Between a cable plug's metal shell and the port cage round it is a gap of about 0.2 mm, which must be bridged electrically on all four sides, against radio leakage, without making the plug hard to insert. The shell offers a sunk seat 13.15 wide and 8.15 high, 0.2 below its faces, that runs 9.0 mm forward from the stop shoulder to a step, and its long edges are rounded to a radius of 0.6; the cage is 14 x 8.95 inside and its mouth meets the shoulder. On the label face a raised strip, 5.6 wide, carries a moving latch and must stay free. The part goes on after the shell is closed, sees 0 to 70 °C and many insertions, and is needed 100,000 times a year.

Contact at many points in so small a gap calls for thin, soft springs. I use stainless spring steel 301, 0.05 thick; stiffness grows with the cube of thickness, so 0.1 would press eight times as hard. The band is stamped flat and wrapped on a multi-slide.

It is 8.3 long and stops 0.2 short of the step, which shields its front edge. A 6.2 gap clears the raised strip and lets the band spring open to go on from the back. Four dimples, 0.06 high, snap into shallow pits to be cast in the seat.

Eighteen fingers point toward the shoulder: six on the back, four on each side, two on each flap. They rise at 11°, so the cage slides up them, to crowns 0.4 beyond the shell. The cage presses these in by about 0.2. The tips turn down and land on the shell, which gives a short path to earth.

The part in CadQuery (millimetres):

```python
"""EMI spring band."""

from math import cos, radians, sin, tan
import cadquery as cq

WIDTH = 13.55
HEIGHT = 8.55
PLAY = 0.1
SEAT_L, SEAT_DEPTH = 9, 0.2  # the band lies below the shell's faces, behind a step
SEAT_W, SEAT_TOP = WIDTH - 2 * SEAT_DEPTH, HEIGHT - SEAT_DEPTH
BAND_T, BAND_R, BAND_GAP, BAND_Z = 0.05, 0.5, 6.2, HEIGHT / 2
FINGER_TIP, FINGER_CROWN, FINGER_ROOT, SLIT_END, BAND_FRONT = 0.5, 2, 4.9, 5.2, SEAT_L - 2 * PLAY
FINGER_RISE, FINGER_FALL, SLIT_W = 11, 16, 0.2
BACK_FINGERS, SIDE_FINGERS, FACE_FINGERS = (6, 1.85), (4, 1.6), (2, 1.35)  # count and width, from corner to corner
FACE_Y = (BAND_GAP + SLIT_W) / 2 + FACE_FINGERS[1]
DIMPLE_X, DIMPLE_Y, DIMPLE_D, DIMPLE_H = 6.6, 4.6, 0.7, 0.06


def dimples(z, way):
    """The band's two dimples on a face at z."""
    return cq.Workplane().newObject([
        cq.Solid.makeCone(
            DIMPLE_D / 2 + DIMPLE_H, DIMPLE_D / 2, DIMPLE_H,
            cq.Vector(DIMPLE_X, s * DIMPLE_Y, z), cq.Vector(0, 0, way),
        )
        for s in (1, -1)
    ])


def row(count, pitch, middle=0):
    return [middle + (k - (count - 1) / 2) * pitch for k in range(count)]


def fingers(count, width, middle=0):
    """Where a row of fingers stands."""
    return row(count, width + SLIT_W, middle)


def band_finger(width):
    """A finger on a face at z = 0: it rises to a crown that presses on the cage, and its tip turns down."""
    rise, fall = radians(FINGER_RISE), radians(FINGER_FALL)
    crown = (FINGER_ROOT - FINGER_CROWN) * tan(rise)
    tip = crown - (FINGER_CROWN - FINGER_TIP) * tan(fall)
    # the sheet's outer corners lie on the mitres of the bends
    mitre, lean = BAND_T / cos((rise + fall) / 2), (rise - fall) / 2
    root_in, root_out = (FINGER_ROOT, 0), (FINGER_ROOT + BAND_T * tan(rise / 2), BAND_T)
    crown_in = (FINGER_CROWN, crown)
    crown_out = (FINGER_CROWN + mitre * sin(lean), crown + mitre * cos(lean))
    finger = (
        cq.Workplane("XZ")
        .polyline([
            (SLIT_END + PLAY, 0),
            root_in,
            crown_in,
            (FINGER_TIP, tip),
            (FINGER_TIP - BAND_T * sin(fall), tip + BAND_T * cos(fall)),
            crown_out,
            root_out,
            (SLIT_END + PLAY, BAND_T),
        ])
        .close()
        .extrude(width / 2, both=True)
    )
    for (x, z), radius in (
        (root_in, BAND_R + BAND_T),
        (root_out, BAND_R),
        (crown_in, BAND_R + BAND_T),
        (crown_out, BAND_R + 2 * BAND_T),
    ):
        finger = finger.edges("|Y").edges(cq.selectors.NearestToPointSelector((x, 0, z))).fillet(radius)
    return finger


back, side, face = [band_finger(width) for _, width in (BACK_FINGERS, SIDE_FINGERS, FACE_FINGERS)]

inside = (
    cq.Workplane("YZ", origin=(SLIT_END, 0, BAND_Z))
    .rect(SEAT_W, SEAT_TOP - SEAT_DEPTH)
    .extrude(BAND_FRONT - SLIT_END)
    .edges("|X")
    .fillet(BAND_R)
)
gap = (
    cq.Workplane("YZ", origin=(SLIT_END, 0, SEAT_TOP))
    .rect(BAND_GAP, 1)
    .extrude(BAND_FRONT - SLIT_END)
)
band = (
    cq.Workplane("YZ", origin=(SLIT_END, 0, BAND_Z))
    .rect(SEAT_W + 2 * BAND_T, SEAT_TOP - SEAT_DEPTH + 2 * BAND_T)
    .extrude(BAND_FRONT - SLIT_END)
    .edges("|X")
    .fillet(BAND_R + BAND_T)
    .cut(inside)
    .cut(gap)
)

for y in fingers(*BACK_FINGERS):
    band = band.union(back.rotate((0, 0, 0), (1, 0, 0), 180).translate((0, y, SEAT_DEPTH)))
for s in (1, -1):
    for z in fingers(*SIDE_FINGERS, BAND_Z):
        band = band.union(side.rotate((0, 0, 0), (1, 0, 0), -s * 90).translate((0, s * SEAT_W / 2, z)))
    for y in fingers(*FACE_FINGERS, FACE_Y):
        band = band.union(face.translate((0, s * y, SEAT_TOP)))

for z, way in ((SEAT_DEPTH, 1), (SEAT_TOP, -1)):
    band = band.union(dimples(z, way)).cut(dimples(z - way * BAND_T, way))

result = band
```
